This wheel takes the motor's drive in a small servo.

- Datum: the wheel's underside, heights in mm.
- Motor pinion: brass, 9 teeth, module 0.3, 20 degrees, shift +0.4, axis 8.25 away, from -1.5 to 1.5. Ratio 46:9.
- Its own pinion: steel, 11 teeth, module 0.3, shift +0.4, with its lower teeth turned down to 3.70 diameter. The wheel sits on these, turns with them and must run true. The full teeth above are 4.14 across.
- Room: a fixed thrust face round the axis, 3.6 across, at -0.1; a deck at -0.5; another wheel at 1.8.
- Load: 0.035 N m at stall.
- Speed: 4,210 rpm unloaded, greased.
- Quantity: 100,000 a year.

The load is small: 0.035 N m at a pitch radius of 6.9 mm is 5.1 N. Brass carries that easily and cuts quickly, so the wheel is a disc turned from bar, broached and hobbed.

The ratio gives 46 teeth. Their shift of -0.4 cancels the pinion's, so the centres stay at 8.25 mm, and they are thinned by 0.06 mm for backlash. A thickness of 1.2 mm keeps the whole face on the motor pinion and leaves 0.6 mm below the next wheel.

A plain round press on so thin a disc could slip, so the hole copies the pinion's teeth and drives on their flanks. Its round lands are 3.68 mm across, 0.02 mm under the stub, and they centre the wheel. The outer edges are broken by 0.1 mm.

CAD program (FreeCAD, mm):

```python
"""First wheel."""

import math

import FreeCAD as App
import Part
from FreeCAD import Vector


class Gear:
    def __init__(self, module, teeth, shift, backlash):
        self.module = module
        self.teeth = teeth
        self.shift = shift
        self.backlash = backlash


class Pinion:
    def __init__(self, gear, stub_d, hole_d):
        self.gear = gear
        self.stub_d = stub_d
        self.hole_d = hole_d


PRESSURE_ANGLE = 20


def mesh(module, pinion, wheel, shift, backlash):
    """A pinion and its wheel. Their shifts cancel, so the centre distance is the standard one."""
    return Gear(module, pinion, shift, 0), Gear(module, wheel, -shift, backlash)


_, FIRST_WHEEL = mesh(0.3, 9, 46, 0.4, 0.06)
FIRST_PINION, _ = mesh(0.3, 11, 49, 0.4, 0.05)
FIRST_FACE = 1.2
EDGE = 0.1
FIRST = Pinion(FIRST_PINION, 3.7, 3.1)
STUB_PRESS, FLANK_PRESS = 0.02, 0.01  # light, as the pinion's thin bore closes under the stub; its teeth carry the torque


def polar(radius, angle):
    return Vector(radius * math.cos(angle), radius * math.sin(angle), 0)


def tip_d(gear):
    return gear.module * (gear.teeth + 2 + 2 * gear.shift)


def half_tooth(gear, radius):
    """Half the angle that a tooth takes at this radius."""
    pressure, pitch_r = math.radians(PRESSURE_ANGLE), gear.module * gear.teeth / 2
    there = math.acos(min(1, pitch_r * math.cos(pressure) / radius))
    thickness = gear.module * (math.pi / 2 + 2 * gear.shift * math.tan(pressure)) - gear.backlash
    return thickness / (2 * pitch_r) + math.tan(pressure) - pressure - math.tan(there) + there


def tooth_gaps(gear, face):
    """All gaps of a gear, with involute flanks and round roots. A tooth stands on +x."""
    tip = tip_d(gear) / 2
    root = tip - 2.25 * gear.module
    start = max(root + 0.35 * gear.module, gear.module * gear.teeth / 2 * math.cos(math.radians(PRESSURE_ANGLE)))
    flank = [polar(r, math.pi / gear.teeth - half_tooth(gear, r)) for r in (start, (2 * start + tip) / 3, tip + 0.02)]
    other = [Vector(p.x, -p.y, 0) for p in flank]
    outline = Part.Wire([
        Part.Arc(*reversed(flank)).toShape(),
        Part.Arc(flank[0], Vector(root, 0, 0), other[0]).toShape(),
        Part.Arc(*other).toShape(),
        *Part.makePolygon([other[-1], Vector(tip + gear.module, 0, 0), flank[-1]]).Edges,
    ])
    gap = Part.Face(outline).extrude(Vector(0, 0, face))
    return [gap.rotated(Vector(0, 0, 0), Vector(0, 0, 1), (180 + 360 * k) / gear.teeth) for k in range(gear.teeth)]


def stub_outline(pinion):
    """Corners of the broached hole that grips a pinion's stub teeth."""
    inner, outer = pinion.hole_d / 2 - 0.02, (pinion.stub_d - STUB_PRESS) / 2
    side = [(r, half_tooth(pinion.gear, r) - FLANK_PRESS / 2 / r) for r in (inner, (inner + outer) / 2, outer)]
    tooth = [(r, -a) for r, a in side] + [(outer, 0)] + side[::-1]
    return [polar(r, a + 2 * math.pi * k / pinion.gear.teeth) for k in range(pinion.gear.teeth) for r, a in tooth]


def stub_hole(pinion):
    """That hole as a face; its round lands centre the wheel on the stub's turned tips."""
    corners = stub_outline(pinion)
    edges = []
    for k in range(0, len(corners), 7):
        tooth = (corners + corners)[k:k + 8]
        edges += Part.makePolygon(tooth[:3]).Edges
        edges.append(Part.Arc(*tooth[2:5]).toShape())
        edges += Part.makePolygon(tooth[4:]).Edges
    return Part.Face(Part.Wire(edges))


def turned(profile):
    """A solid of revolution from (diameter, z) corners."""
    points = [Vector(d / 2, 0, z) for d, z in profile]
    return Part.Face(Part.makePolygon(points + points[:1])).revolve(Vector(0, 0, 0), Vector(0, 0, 1), 360)


def rim(d, z0, z1, edge=EDGE):
    """A diameter with both edges broken, as corners of a profile."""
    return [(d - 2 * edge, z0), (d, z0 + edge), (d, z1 - edge), (d - 2 * edge, z1)]


profile = rim(tip_d(FIRST_WHEEL), 0, FIRST_FACE)
blank = turned([(0, 0), *profile, (0, FIRST_FACE)])
# the seam of the blank falls in a tooth gap, so every tooth tip stays whole
blank = blank.rotated(Vector(0, 0, 0), Vector(0, 0, 1), 180 / FIRST_WHEEL.teeth)

piece = blank.cut(tooth_gaps(FIRST_WHEEL, FIRST_FACE))
piece = piece.cut(Part.makeCylinder(FIRST.hole_d / 2, FIRST_FACE))
piece = piece.cut(stub_hole(FIRST).extrude(Vector(0, 0, FIRST_FACE)))

result = piece
Part.show(result)
```
